- Job: leads a compressor's mains cable under the cabinet's deck, from the rear gland to the space below the electrical box. The cable is pushed in from behind, with the deck closed.
- Datum: on the gland's axis, 0.5 mm in front of its inner end. Distances run forward and up.
- Cable: 13 mm thick, four cores of 6 mm², live even with the machine's isolator off.
- Deck: 3 mm steel, its underside 23 above the datum. Its slot is 48 long and 25.2 wide, centred 881 forward.
- Two ribs under the deck, 77 and 779 forward, have notches 40 wide whose floors lie 12.5 below the datum.
- The cable must come out above the deck, heading forward and up. A rubber end grommet closes that end.
- Surroundings: warm air, some oil mist.
- 400 a year.

The cable stays live when the machine is switched off, so it gets a closed steel way. S235 tube can be welded to the deck and ribs and coated with them.

An outside diameter of 25 rests on the notch floors and passes the slot. The 22 bore leaves 4.5 mm all round the cable, so it can be pushed through blind.

One 45° bend is enough. Its 75 mm radius, on the centreline, guides the cable's tip upward without a corner to catch on. The tube cuts the deck at a slant, where a straight one would be 25 / sin 45° = 35 long. Its upper side is still bending there, which makes it 37 at the deck's underside; the 48 slot leaves room to thread it in.

The corner lies 858 forward, and the upper end 928 forward and 70 up. That puts the mouth's centre 44 above the deck's top, clear for the grommet.

The part in FreeCAD (millimetres):

```python
"""Supply conduit. A cable pushed in at the rear gland, at the origin, comes up through the deck under the electrical box."""

import FreeCAD as App
import Part
from FreeCAD import Vector
import math

X, Y, Z, ORIGIN = Vector(1, 0, 0), Vector(0, 1, 0), Vector(0, 0, 1), Vector(0, 0, 0)
CONDUIT_D = 25
CONDUIT_BORE = 22
CONDUIT_RUN = 858
CONDUIT_RISE = 70
CONDUIT_BEND = 75
CONDUIT_ANGLE = 45


def bent_tube(d, bore, run, rise, radius, angle):
    """A tube that runs along -y from the origin, then bends up by angle and climbs by rise."""
    turn = math.radians(angle)
    tangent = radius * math.tan(turn / 2)
    way = Vector(0, -math.cos(turn), math.sin(turn))
    bend_start = Y * -(run - tangent)
    bend_centre = bend_start + Z * radius

    circles = [Part.Wire(Part.makeCircle(r, ORIGIN, Y * -1)) for r in (d / 2, bore / 2)]
    ring = Part.makeFace(circles, "Part::FaceMakerBullseye")
    bend_ring = ring.translated(bend_start)
    top_ring = bend_ring.rotated(bend_centre, X * -1, angle)

    level = ring.extrude(bend_start)
    bend = bend_ring.revolve(bend_centre, X * -1, angle)
    climb = top_ring.extrude(way * (rise / math.sin(turn) - tangent))
    return level.multiFuse([bend, climb]).removeSplitter()


conduit = bent_tube(CONDUIT_D, CONDUIT_BORE, CONDUIT_RUN, CONDUIT_RISE, CONDUIT_BEND, CONDUIT_ANGLE)

result = conduit
Part.show(result)
```
